Each bucket holds a 750 mL bottle in a centrifuge, upright at rest and level at 4,500 rpm. Four a rotor, 2,000 a year, in sets of equal mass.

Heights from the swing axis, 116.5 mm from the rotor's centre:
- Two fixed steel pins lie on this axis, 23.5 mm across, their flat ends 109 mm apart. They stand out of walls 126 mm apart.
- The bucket is hung from above by hand, perhaps slightly turned, and lifts off again.
- Bottle: 98 mm across, R20 heel, standing at -75.5 mm.
- Lid: mouth 109 mm across, 7.5 deep; two lugs 122 across, 20 wide, 3 thick.
- Swung out, stay within 230 mm of the rotor's centre.
- Mass up to 1.1 kg. Contents of 1.1 kg press on the floor with 42 bar; each pin takes 32 kN.
- Empty, it settles within 5 degrees of upright (friction 0.17).
- Autoclaved at 121 °C; detergent, ethanol.

Mass makes its own load here, so I choose 7075-T6. It is forged as a cup, which spares most of the chips of solid bar, then turned all over, milled and hard anodised.

A 124 mm belt holds two slots, open below and round at the top. The pins bear on about 6.5 mm of wall: 32,000 / (23.5 × 6.5) = 210 MPa, against a yield of 500. A gutter sinks most of the slot's fillet behind the pin's end, so that the head doesn't ride on it. The rib inside the gutter leaves 0.4 mm to each pin's end. Ramps at 45 degrees beside the slots lead in a turned bucket.

The bore is 100 mm with an R20 heel, the wall 4 mm. The base is 18.5 mm thick, to bring the centre of mass an estimated 25.6 mm below the pins: 0.17 × 11.75 / 25.6 gives 4.5 degrees. Its 40 degree cone keeps the corners within 214 mm of the rotor's centre all the way out.

CAD program (CadQuery, mm):

```python
"""Bucket."""

import cadquery as cq
from math import radians, tan

RATED_RADIUS = 192
BREAK = 0.5
BAY_W = 126
SWING_AT = 116.5
PIN_D = 23.5
PIN_PROUD = 8.5
BORE_D, BODY_D, BELT_D, NECK_D, MOUTH_D = 100, 108, 124, 115, 109  # the bore takes round-heeled bottles and inserts to 99
RIM_Z, MOUTH_Z, SHOULDER_Z, LEDGE_Z, BELT_Z = 40.5, 33, 27, 10, -10
SHOULDER_R, BASE_R, MOUTH_R = 2, 27, 1
LUG_D, LUG_W, LUG_T, LUG_ROOT_R = 122, 20, 3, 3.5
FLATS_W = 116
FLOOR_Z = SWING_AT - RATED_RADIUS
FLOOR_R = 20  # a flat floor, rounded for the bottle's heel
BELT_ANGLE, WAIST_R = 40, 10  # the belt's underside
FLOOR_T, FOOT_D, FOOT_R, BASE_ANGLE = 18.5, 50, 5, 40  # a thick, coned base, whose weight rights the bucket
BASE_Z = FLOOR_Z - FLOOR_T
HEEL_Z = BASE_Z + (BODY_D - FOOT_D) / 2 * tan(radians(BASE_ANGLE))
SLOT_W, SLOT_L = PIN_D + 0.15, 15
FILM = 0.05  # hard anodising and grease between slot and pin
SIDE_PLAY = 0.4  # from the pin's end to the slot's floor
SLOT_FLOOR = BAY_W / 2 - PIN_PROUD - SIDE_PLAY
GUTTER_W, GUTTER_DEEP, SLOT_FILLET = 10, 1.7, 3  # sinks the fillet of the slot's wall behind the pin's end
RAMP_AT, RAMP_Z, RAMP_SLOPE = 15, -10, 45  # that many degrees to each side, ramps lead the pin into its slot
RAMP_L, RAMP_W, RAMP_FILLET = 30, 20, 2
WAIST_Z = BELT_Z - (BELT_D - BODY_D) / 2 * tan(radians(BELT_ANGLE))


def rounded(corners):
    """A sketch with the corners (x, y) or (x, y, radius)."""
    points = [corner[:2] for corner in corners]
    sketch = cq.Sketch().polygon([*points, points[0]])
    for x, y, radius in (corner for corner in corners if len(corner) == 3):
        sketch = sketch.reset().vertices(cq.selectors.NearestToPointSelector((x, y, 0))).fillet(radius)
    return sketch.reset()


BUCKET_LOWER = [(FOOT_D / 2 - FOOT_R, BASE_Z), (FOOT_D / 2, BASE_Z, FOOT_R), (BODY_D / 2, HEEL_Z, BASE_R),
                (BODY_D / 2, WAIST_Z, WAIST_R), (BELT_D / 2, BELT_Z)]
BUCKET_UPPER = [(LUG_D / 2, RIM_Z), (LUG_D / 2, RIM_Z - LUG_T), (NECK_D / 2, RIM_Z - LUG_T),
                (NECK_D / 2, SHOULDER_Z), (BELT_D / 2, SHOULDER_Z, SHOULDER_R)]
BUCKET_INSIDE = [(MOUTH_D / 2 + BREAK, RIM_Z), (MOUTH_D / 2, RIM_Z - BREAK), (MOUTH_D / 2, MOUTH_Z, MOUTH_R),
                 (BORE_D / 2 + BREAK, MOUTH_Z), (BORE_D / 2, MOUTH_Z - BREAK),
                 (BORE_D / 2, FLOOR_Z, FLOOR_R)]


def turned(corners):
    """The solid that the rounded corners sweep around the bucket's axis."""
    return cq.Workplane("XZ").placeSketch(rounded(corners)).revolve(360, (0, 0, 0), (0, 1, 0))


def rim():
    """The neck with its two bayonet lugs for a lid."""
    plane = cq.Workplane("XY", origin=(0, 0, RIM_Z - LUG_T))
    neck = plane.circle(NECK_D / 2).extrude(LUG_T)
    lugs = plane.rect(BELT_D + 2, LUG_W).extrude(LUG_T)
    return (
        neck.union(lugs)
        .edges("|Z")
        .filter(lambda e: abs(e.Center().x) < NECK_D / 2)
        .fillet(LUG_ROOT_R)
    )


def ramp(side):
    """Its floor is tangent to the body, so that a bucket hung a little turned passes the pin's flat end."""
    return (
        cq.Workplane("XZ", origin=(0, -SLOT_FLOOR, RAMP_Z))
        .transformed(rotate=(0, 0, -side * RAMP_SLOPE))
        .center(side * RAMP_L / 4, -RAMP_W / 2)
        .slot2D(RAMP_L + RAMP_W, RAMP_W)
        .extrude(PIN_PROUD)
        .faces(">Y").edges().fillet(RAMP_FILLET)
        .rotate((0, 0, 0), (0, 0, 1), side * RAMP_AT)
    )


def slot():
    """The room for one pin: a gutter along the wall, and the floor within it."""
    outer, inner = SLOT_W / 2, SLOT_W / 2 - GUTTER_W
    middle, centre = (outer + inner) / 2, (PIN_D - SLOT_W) / 2 + FILM
    # up one guide, over the round end that rests on the pin, and down the other
    gutter = (
        cq.Workplane("XZ", origin=(0, -(SLOT_FLOOR - GUTTER_DEEP), 0))
        .moveTo(outer, -SLOT_L)
        .lineTo(outer, centre)
        .threePointArc((0, centre + outer), (-outer, centre))
        .lineTo(-outer, -SLOT_L)
        .threePointArc((-middle, -SLOT_L - GUTTER_W / 2), (-inner, -SLOT_L))
        .lineTo(-inner, centre)
        .threePointArc((0, centre + inner), (inner, centre))
        .lineTo(inner, -SLOT_L)
        .threePointArc((middle, -SLOT_L - GUTTER_W / 2), (outer, -SLOT_L))
        .close()
        .extrude(PIN_PROUD + GUTTER_DEEP)
        .faces(">Y").edges().fillet(SLOT_FILLET)
    )
    floor = (
        cq.Workplane("XZ", origin=(0, -SLOT_FLOOR, -SLOT_L))
        .slot2D(2 * SLOT_L + SLOT_W - GUTTER_W, SLOT_W - GUTTER_W, 90)
        .extrude(PIN_PROUD)
    )
    return gutter.union(floor)


bucket = turned([(0, BASE_Z), *BUCKET_LOWER, *BUCKET_UPPER[::-1], (0, RIM_Z)])
bucket = bucket.cut(turned([(0, RIM_Z), *BUCKET_INSIDE, (0, FLOOR_Z)]))

around_rim = cq.Workplane("XY", origin=(0, 0, RIM_Z - LUG_T)).circle(BELT_D).extrude(LUG_T).cut(rim())
bucket = bucket.cut(around_rim)

flats = (  # flats under the lugs
    cq.Workplane("XY", origin=(0, 0, LEDGE_Z))
    .circle(BELT_D)
    .rect(FLATS_W, BELT_D + 2)
    .extrude(SHOULDER_Z - LEDGE_Z)
)
bucket = bucket.cut(flats)

for room in (slot(), ramp(1), ramp(-1)):
    bucket = bucket.cut(room).cut(room.rotate((0, 0, 0), (0, 0, 1), 180))

result = bucket
```
